Beginners fly this toy drone indoors, so each rotor gets a guard that is pushed on and pulled off by hand, from below. It should fend off a curtain or wall that the drone brushes, and weigh as little as possible.

Origin: rotor axis at the arm's underside, x outward, z up.
- The pod is a drum of 9.9 mm radius.
- It has an ear on each side, 3.8 mm across, centred at (0, ±9.5) and straight from z 2.4 to 5.2.
- Below each ear a bead reaches out to y ±11.95, between z 1.2 and 2.4, for the guard to snap over.
- A lug 10 mm wide reaches out to x 11.7, with its underside at z 1.2; it stops the guard going up.
- Blade tips sweep a radius of 53.3 mm, between z 19 and 22.
- Seen from above, the front arms point 59° away from straight ahead and the rear arms 79° away from straight behind. All four take the same guard.
- Quantity: 1.2 million a year.

The guard has to open over the beads again and again, and bend when it hits something, so it is moulded in polypropylene. The clip is a half ring 5.2 mm high with a lobe round each ear. Its sockets sit 0.3 mm inside the ears, so it grips without rattling. Each side springs out 0.85 mm to pass the bead, helped by a flare at the top edge, and a ramp then holds it from below. A shelf meets the lug.

Two rails run outward under the blades, 2.3 mm wide and about 3 mm deep. They turn up outside the tips with 3 mm of clearance and carry a bow, whose top is at z 26.5. The bow has an inner radius of 57.3 mm and runs to 80° on each side of the arm, where a spoke joins each end to the clip. A spoke is 4.6 mm wide, like both rails together. The room between them is open from above and below, so the mould needs no slide.

A bar across the outer end of the arm would be lighter, but a wall ahead or behind would meet the blades first: such a guard ends 14 mm inside their sweep ahead and 32 mm inside it behind. The bow reaches a radius of 60.4 mm in both directions, 7 mm outside the sweep. With its spokes it adds about 2.5 g, which makes a guard of about 4 g. Four such bows add 10 g to a drone of 104 g, and cost it about an eighth of its flight time.

Slim rails save mass but cost stiffness. About 2 N on the bow, at the rails or at a spoke, is estimated to close the gap to the blades, and somewhat less between them. Over 3 mm that takes up ½ × 2 N × 3 mm = 3 mJ, which stops a drone of 114 g from about 0.2 m/s. That suits a brush against a curtain or wall, not a crash.

CAD program (FreeCAD, mm):

```python
"""Guard."""

import math

import FreeCAD as App
import Part
from FreeCAD import Vector


def tan(degrees):
    return math.tan(math.radians(degrees))


DRAFT = 1.0
RIB_DRAFT = 0.7
STOUT = 1.2  # thickness of the cover that closes the arm from below and carries the beads
POD_R = 9.9
EAR_Y = 9.5
EAR_R = 1.9
LUG_X = 2.5
LUG_R = 9.2
LUG_Z = (1.2, 6.4)
COVER_Z = 1.2
COVER_TOP = COVER_Z + STOUT
CLIP_R, CLIP_H, LOBE_R, LOBE_BLEND = 11.5, 5.2, 4.1, 2.5
CLIP_GRIP, BEAD, BEAD_R, BEAD_RAMP = 0.3, 0.55, 1.4, 55  # the clip sits sprung on the ears, and opens further over two beads, at 6 N a side
RAIL_W, RAIL_Y, RAIL_TIP_Y, RAIL_Z, RAIL_BEND, RAIL_RISE = 2.3, 11.7, 10.4, (0.3, 3.5), 38, 1.2
RAIL_TOP = [(45, 7.3), (52.2, 13.2), (56.6, 19.6), (57.2, 23.6)]  # radius and height, 3 clear of the blades' tips
RAIL_UNDER = [(46.4, 4.4), (54.4, 11), (59.3, 18.6), (60.3, 23.6)]
BAR_HALF, BAR_TOP, BAR_T = 7.2, 26.5, 2.4
BOW_ANGLE, SPOKE_W = 80, 2 * RAIL_W  # the bow runs so far to each side of the arm, past straight ahead and straight behind
RAIL_KNEE, RAIL_LEAN = RAIL_TOP[-1][1], BAR_TOP * tan(RIB_DRAFT)

ORIGIN, UP = Vector(0, 0, 0), Vector(0, 0, 1)


def pins(places, d, z0, z1, draft=DRAFT):
    """Round bosses or core pins, d across at z1 and growing toward their root at z0."""
    height = abs(z1 - z0)
    root = d / 2 + height * tan(draft)
    shapes = []
    for x, y in places:
        base = Vector(x, y, min(z0, z1))
        if draft:
            low, high = (root, d / 2) if z1 > z0 else (d / 2, root)
            pin = Part.makeCone(low, high, height, base)
        else:
            pin = Part.makeCylinder(d / 2, height, base)
        shapes.append(pin.rotated(base, UP, 180))  # seam toward -x, clear of the clip's front
    return shapes


def prism(points, direction):
    """A straight prism on a closed outline."""
    return Part.Face(Part.makePolygon(points + points[:1])).extrude(direction)


def drafted(outline, height, taper):
    """A prism up from z = 0 on a convex, counterclockwise outline, narrowing by the taper."""
    grow = -height * tan(taper)
    base = [Vector(x, y, 0) for x, y in outline]
    top = []
    for i, corner in enumerate(base):
        before = corner - base[i - 1]
        after = base[(i + 1) % len(base)] - corner
        n1 = Vector(before.y, -before.x, 0).normalize()
        n2 = Vector(after.y, -after.x, 0).normalize()
        top.append(corner + (n1 + n2) * (grow / (1 + n1.dot(n2))) + Vector(0, 0, height))
    wires = [Part.makePolygon(points + points[:1]) for points in (base, top)]
    return Part.makeLoft(wires, True, True)


EARS = [(0, EAR_Y), (0, -EAR_Y)]
BEADS = [(0, s * (EAR_Y + EAR_R + BEAD - BEAD_R)) for s in (1, -1)]


def rail_edge(row, z):
    """One edge of a guard's rail or spoke, seen from the side: a long rise, the upturn and the bow."""
    bend = Vector(RAIL_BEND, 0, z + RAIL_RISE)
    points = [bend] + [Vector(r, 0, h) for r, h in row]
    upturn = Part.BSplineCurve()
    upturn.interpolate(
        Points=points,
        InitialTangent=Vector(RAIL_BEND, 0, RAIL_RISE),
        FinalTangent=Vector(0.1, 0, 1),
    )
    return [
        Part.makeLine(Vector(0, 0, z), bend),
        upturn.toShape(),
        Part.makeLine(points[-1], Vector(row[-1][0] + 0.1, 0, BAR_TOP)),
    ]


def rail_plan(half, tip, start=-1):
    end = RAIL_UNDER[-1][0] + 1
    return [(start, -half), (RAIL_BEND, -half), (end, -tip), (end, tip), (RAIL_BEND, half), (start, half)]


def guard_opening():
    """The room between the rails, under the arched middle of the bow."""
    opening = drafted(rail_plan(RAIL_Y - RAIL_W, RAIL_TIP_Y - RAIL_W + RAIL_LEAN), BAR_TOP, RIB_DRAFT)
    arch = [(12, 0), (12, RAIL_KNEE - 5), (BAR_HALF - 1, BAR_TOP - BAR_T)]
    arch += [(-y, z) for y, z in reversed(arch)]
    return opening.common(prism([Vector(-70, y, z) for y, z in arch], Vector(140, 0, 0)))


def guard_plan():
    """The room that holds the rails, a spoke to each end of the bow, and the bow."""
    x0, x1, half = EAR_Y, EAR_Y + RAIL_UNDER[-1][0], SPOKE_W / 2
    spoke = drafted([(x0, -half), (x1, -half), (x1, half), (x0, half)], BAR_TOP + 1, -RIB_DRAFT)
    plan = drafted(rail_plan(RAIL_Y, RAIL_TIP_Y - RAIL_LEAN, start=1), BAR_TOP + 1, -RIB_DRAFT)
    z = BAR_TOP - BAR_T
    bow = prism(
        [Vector(0, 0, z), Vector(70, -70 * tan(BOW_ANGLE), z), Vector(70, 70 * tan(BOW_ANGLE), z)],
        Vector(0, 0, 2 * BAR_T),
    )
    spokes = [spoke.rotated(ORIGIN, UP, s * BOW_ANGLE) for s in (1, -1)]
    return plan.multiFuse(spokes + [bow]).removeSplitter()


def make_guard():
    # Rails, spokes and bow are cut from one bowl round the blades' tips
    edges = rail_edge(RAIL_UNDER, RAIL_Z[0])
    edges.append(Part.makeLine(*[Vector(row[-1][0] + 0.1, 0, BAR_TOP) for row in (RAIL_UNDER, RAIL_TOP)]))
    edges += reversed(rail_edge(RAIL_TOP, RAIL_Z[1]))
    edges.append(Part.makeLine(Vector(0, 0, RAIL_Z[1]), Vector(0, 0, RAIL_Z[0])))
    profile = Part.Face(Part.Wire(edges))
    bowl = profile.revolve(ORIGIN, UP, 360).rotated(ORIGIN, UP, 180)  # seam behind, clear of the bow
    rails = bowl.common(guard_plan()).cut(guard_opening())

    clip = pins([(LUG_X, 0)], 2 * CLIP_R, 0, CLIP_H, draft=0)[0]
    clip = clip.cut(Part.makeBox(20, 40, CLIP_H + 2, Vector(-20, -20, -1)))
    lobes = [Part.makeCylinder(LOBE_R, CLIP_H, Vector(x, y, 0)) for x, y in EARS]
    clip = clip.multiFuse(lobes).removeSplitter()
    corners = [
        e for e in clip.Edges
        if e.BoundBox.ZLength > CLIP_H / 2 and abs(e.CenterOfMass.y) > EAR_Y + 1
    ]
    clip = clip.makeFillet(LOBE_BLEND, corners)
    guard = clip.fuse(rails).removeSplitter()

    # It slides up over the pod until the shelf meets the lug and a ramp in each lobe has snapped over the cover's bead
    sockets, reliefs = [[(x, y - math.copysign(CLIP_GRIP, y)) for x, y in places] for places in (EARS, BEADS)]
    cores = pins([(0, 0)], 2 * POD_R + 0.2, 0, CLIP_H, draft=0)
    cores += pins(sockets, 2 * EAR_R, CLIP_H, 0, draft=0)
    cores += pins(sockets, 2 * EAR_R, CLIP_H, CLIP_H - BEAD - CLIP_GRIP - 0.1, draft=45)
    cores += pins(reliefs, 2 * BEAD_R + 0.2, 0, COVER_TOP - 0.05, draft=0)
    cores += pins(reliefs, 2 * BEAD_R + 0.2 - 2 * 0.7 * tan(BEAD_RAMP), COVER_TOP - 0.05, COVER_TOP + 0.65, draft=BEAD_RAMP)
    cores += pins([(LUG_X, 0)], 2 * LUG_R + 0.04, CLIP_H, LUG_Z[0])
    for core in cores:
        guard = guard.cut(core)
    return guard.removeSplitter()


result = make_guard()
Part.show(result)
```
